The hub joins a 30 mm shaft to the balls of an overload clutch and carries the clutch's other parts. Heights are from its output end.

- Shaft 30 mm, 8 mm DIN 6885 key; clamped on both ends; length up to 65.
- Bearing 45 × 10 at 6.6 to 16.6, inner ring 54 across; below it a 1 mm shim and a DIN 471 circlip.
- Twenty 8 mm balls on a 68 circle, centres rising from 23.2 to 25.0; free turn under 0.15°.
- Flange track at 21.0, bore 57. Pulley screws come in to 79 diameter.
- Sliding ring, bore 57, from 27.2 to 30.7, rising 1.8.
- Spacer, bore 55.2, must stop at 33.3.
- Nut M55 × 1.5, up to 56 high.
- Washer with two opposite tabs, 7.6 wide, reaching in to 24.45 radius, down to 45.7.
- 120 Nm; 2,700 N thrust; 1,500 a year.

The shape is a stepped shaft with one collar, so it is turned from 42CrMo4 bar. Collar and guide are nitrided, which hardens them without moving the ball holes, and the thread stays soft.

The collar runs from 21.5 to 26.5, clear of the track by 0.5 mm and of the ring by 0.7 mm, and holds the ball centres at both ends of their lift. At 78.5 mm it passes inside the pulley screws. Holes of 8.05 mm give 0.08° of free turn and leave 2.6 mm webs.

A 52 mm shoulder bears on the bearing's inner ring only. The guide is 56.9 mm and ends at 33.3, where its end face stops the spacer. A 2.5 mm relief lets the threading tool run out there.

The washer's grooves are 8 mm wide, lie at right angles to the keyway and leave 9.25 mm of wall over the bore. The keyway runs right through for broaching.

CAD program (FreeCAD, mm):

```python
"""Hub."""

import math
import FreeCAD as App
import Part
from FreeCAD import Vector

EDGE = 0.6  # chamfer of the outer rim at the output end
BREAK = 0.3  # chamfer of the collar's rims and the ball holes
BEARING_BORE = 45
BEARING_W = 10
BEARING_Z = 6.6
BEARING_TIGHT = 0.01  # k5 on the hub, M6 in the flange; shoulders and spring thrust hold it
SHIM_T = 1
CLIP_T, CLIP_GROOVE_D, CLIP_GROOVE_W = 1.75, 42.5, 1.85  # with the standard's margin of 3.8 mm beyond the groove
SHIM_Z = BEARING_Z - SHIM_T
CLIP_Z = SHIM_Z - CLIP_T  # the wall of the groove that takes the thrust
SHOULDER_Z = BEARING_Z + BEARING_W
BALLS = 20
BALL_CIRCLE = 68
BALL_HOLE = 8.05  # bored: room to find the seat, and 0.08 degrees of free turn
SPRING_Z = 34.3
SPRINGS = 3
SPRING_T = 1
NUT_TRAVEL = 0.7  # inward to its stop, 0.2 mm past the clutch's lowest torque; 0.8 mm is then left at full stroke
STACK_TOP = SPRING_Z + SPRINGS * SPRING_T
RING_BORE = 57
SPACER_H = 12.4
PILOT_H = 3.3
PILOT_EDGE = 0.2
SPACER_Z = STACK_TOP - PILOT_H
WASHER_Z = SPACER_Z + SPACER_H
HUB_L = 59  # clamped between the shaft's shoulder and a washer screwed to the shaft's end
BORE, BORE_EDGE = 30, 0.8  # H7
KEY_W = 8
KEY_DEPTH = 3.3
THREAD_D = 55
NOSE_D = 51
NOSE_H = 1.2
GROOVE_W, GROOVE_FLOOR = 8, 24.25  # for the lock washer's tabs
RELIEF_D, RELIEF_W = 52.6, 2.5
SHOULDER_D, COLLAR_D, COLLAR_Z, COLLAR_T, HUB_FILLET = 52, 78.5, 21.5, 5, 0.4
SEAT_FIT_D, GUIDE_D = BEARING_BORE + BEARING_TIGHT, RING_BORE - 0.1
STOP_Z = SPACER_Z - NUT_TRAVEL  # the spacer lands here, so the shift ring always has its stroke
GROOVE_Z = WASHER_Z - NUT_TRAVEL - 0.5  # centre of the grooves' round ends


def half_section(*corners):
    """The outline of a turned piece, from corners given as (diameter, height)."""
    points = [Vector(d / 2, 0, z) for d, z in corners]
    return Part.Face(Part.makePolygon(points + points[:1]))


def rims(piece, *places):
    """The circular edges at the given (diameter, height)."""
    circles = [e for e in piece.Edges if isinstance(e.Curve, Part.Circle)]
    return [e for e in circles
            if any(math.dist((2 * e.Curve.Radius, e.Curve.Center.z), place) < 1e-3 for place in places)]


collar_top = COLLAR_Z + COLLAR_T
clip_end = CLIP_Z + CLIP_GROOVE_W
relief_end = STOP_Z + RELIEF_W
section = half_section(
    (BORE, 0), (SEAT_FIT_D, 0),
    (SEAT_FIT_D, CLIP_Z), (CLIP_GROOVE_D, CLIP_Z), (CLIP_GROOVE_D, clip_end), (SEAT_FIT_D, clip_end),
    (SEAT_FIT_D, SHOULDER_Z), (SHOULDER_D, SHOULDER_Z), (SHOULDER_D, COLLAR_Z),
    (COLLAR_D, COLLAR_Z), (COLLAR_D, collar_top), (GUIDE_D, collar_top), (GUIDE_D, STOP_Z),
    (RELIEF_D, STOP_Z), (RELIEF_D, relief_end), (THREAD_D, relief_end),
    (THREAD_D, HUB_L - NOSE_H), (NOSE_D, HUB_L), (BORE, HUB_L))
hub = section.revolve(Vector(0, 0, 0), Vector(0, 0, 1), 360)
hub = hub.makeChamfer(BORE_EDGE, rims(hub, (BORE, 0), (BORE, HUB_L)))
hub = hub.makeChamfer(EDGE, rims(hub, (SEAT_FIT_D, 0)))
hub = hub.makeChamfer(BREAK, rims(hub, (COLLAR_D, COLLAR_Z), (COLLAR_D, collar_top)))
hub = hub.makeChamfer(PILOT_EDGE, rims(hub, (GUIDE_D, STOP_Z)))
hub = hub.makeFillet(HUB_FILLET, rims(hub, (SHOULDER_D, COLLAR_Z), (GUIDE_D, collar_top)))

for i in range(BALLS):
    angle = 2 * math.pi * i / BALLS
    place = Vector(BALL_CIRCLE / 2 * math.cos(angle), BALL_CIRCLE / 2 * math.sin(angle), COLLAR_Z)
    hub = hub.cut(Part.makeCylinder(BALL_HOLE / 2, COLLAR_T, place))
hub = hub.makeChamfer(BREAK, rims(hub, (BALL_HOLE, collar_top)))

hub = hub.cut(Part.makeBox(BORE / 2 + KEY_DEPTH, KEY_W, HUB_L, Vector(0, -KEY_W / 2, 0)))

for side in (1, -1):
    y = side * GROOVE_FLOOR
    left, right = Vector(-GROOVE_W / 2, y, GROOVE_Z), Vector(GROOVE_W / 2, y, GROOVE_Z)
    round_end = Part.Arc(left, Vector(0, y, GROOVE_Z - GROOVE_W / 2), right).toShape()
    sides = Part.makePolygon([right, Vector(GROOVE_W / 2, y, HUB_L), Vector(-GROOVE_W / 2, y, HUB_L), left])
    groove = Part.Face(Part.Wire([round_end] + sides.Edges))
    hub = hub.cut(groove.extrude(Vector(0, side * GROOVE_W, 0)))

result = hub
Part.show(result)
```
